Drops fall through a glass tube in an instrument's head. The user removes this tube for cleaning, with fingers only. The part holds the tube up from below and seals it.

Datum: the lower face of the fixed sleeve round the glass, on the tube's axis.
- Sleeve: 17 mm outside, with an M12 x 1 internal thread 9 mm deep from the datum.
- Glass: 10 mm outside, 8 inside; its lower end is 7.5 mm above the datum, and it rests against a stop at the top.
- Seal: an O-ring of 7.5 x 1.5 mm under the glass, at present of FKM, to be squeezed by about a fifth.
- Drops must fall freely down the axis.
- Beside it, a drain pipe comes within 11.5 mm of the axis. Tube tops pass 8.3 mm below the datum.
- Wetted by water, buffers and acetone.
- Yearly need: 400.

The squeeze on the O-ring matters most, since it alone holds the glass. The top face should sit 1.2 mm below the glass, which is four fifths of the 1.5 mm cord. I leave the rim 0.3 mm clear of the sleeve at that point, so that the ring, and not the rim, takes up the tightening. But acetone swells FKM badly, and the squeeze can't be relied on then. The ring must be changed to EPDM, in the same size, before the head is made.

The rim is 21.5 mm across, as large as the drain allows with some air, and 3 mm thick. It ends 3.3 mm below the datum, 5 mm above the passing tubes. Twelve flutes, 0.8 mm deep, give wet fingers a grip.

A 7 mm bore lets the drops through and still leaves a face under the ring. Between rim and thread is a plain neck, 10.6 mm across, where the threading tool runs out; its wall is 1.8 mm.

Acetal turns cleanly, runs dry on a fine thread and stands these liquids. The body is turned from bar and the flutes are milled, so no mould is needed.

The part in build123d (millimetres):

```python
"""Knurled nut. z = 0 lies 1.5 above the brief's datum, the sleeve's lower face."""

import math
from build123d import *

DOWN = (0, 0, -1)


def shifted(points, x=0, y=0, z=0):
    return [(a + x, b + y, c + z) for a, b, c in points]


def tan(degrees):
    return math.tan(math.radians(degrees))


VALVE_Z = (38, 56)
FORMER_FLANGE = (12, 8)
GLASS_L = 24
GLASS_Z = VALVE_Z[0] - FORMER_FLANGE[1] - GLASS_L
SLEEVE_Z = (-1.5, 12)
NUT_D = 21.5
NUT_H = 3
NUT_THREAD = 12
NUT_BORE = 7
NUT_FLUTES, FLUTE_D, FLUTE_DEPTH = 12, 3.6, 0.8
NUT_Z = SLEEVE_Z[0] - 0.3  # its rim stands clear, so that the nut sets the O-ring's squeeze
RING_CORD = 1.5
NUT_TOP = GLASS_Z - 0.8 * RING_CORD


def seats(points, way):
    """Places whose -z runs that way: for a hole, or for the screw in it."""
    return [Location(Plane(p, z_dir=-Vector(way))) for p in points]


def outline(corners):
    """A sketch through corners (x, y) or (x, y, radius)."""
    with BuildSketch() as sketch:
        Polygon(*[c[:2] for c in corners], align=None)
        for x, y, radius in (c for c in corners if len(c) > 2 and c[2]):
            fillet(sketch.vertices().sort_by_distance((x, y, 0))[0], radius)
    return sketch.sketch


def turned(profile, at=Location(), **more):
    """A body of revolution about z through (radius, z) corners."""
    revolve(at * (Plane.XZ * outline(profile)), Axis(at.position, Plane(at).z_dir), **more)


def pegs(points, way, d, length, draft=0, mode=Mode.ADD):
    """Round bosses from these points on; draft narrows them as they go."""
    with Locations(*seats(points, way)):
        if draft:
            Cone(d / 2 - length * tan(draft), d / 2, length, align=(Align.CENTER, Align.CENTER, Align.MAX), mode=mode)
        else:
            Cylinder(d / 2, length, align=(Align.CENTER, Align.CENTER, Align.MAX), mode=mode)


def holes(points, way, d, depth, draft=0):
    pegs(points, way, d, depth, draft, Mode.SUBTRACT)


def nut_profile():
    under, relief = NUT_Z, NUT_THREAD / 2 - 0.7
    return [(NUT_D / 2 - 0.4, under - NUT_H), (NUT_D / 2, under - NUT_H + 0.4), (NUT_D / 2, under - 0.4), (NUT_D / 2 - 0.4, under), (relief, under), (relief, under + 2), (NUT_THREAD / 2, under + 2),
            (NUT_THREAD / 2, NUT_TOP - 0.6), (NUT_THREAD / 2 - 0.6, NUT_TOP)]


FLUTE_SPOTS = [tuple(place.position) for place in PolarLocations(NUT_D / 2 - FLUTE_DEPTH + FLUTE_D / 2, NUT_FLUTES).locations]

profile = nut_profile()
with BuildPart() as part:
    turned([(NUT_BORE / 2, profile[0][1]), *profile, (NUT_BORE / 2, NUT_TOP)])
    holes(shifted(FLUTE_SPOTS, z=NUT_Z), DOWN, FLUTE_D, NUT_H)

result = part.part
```
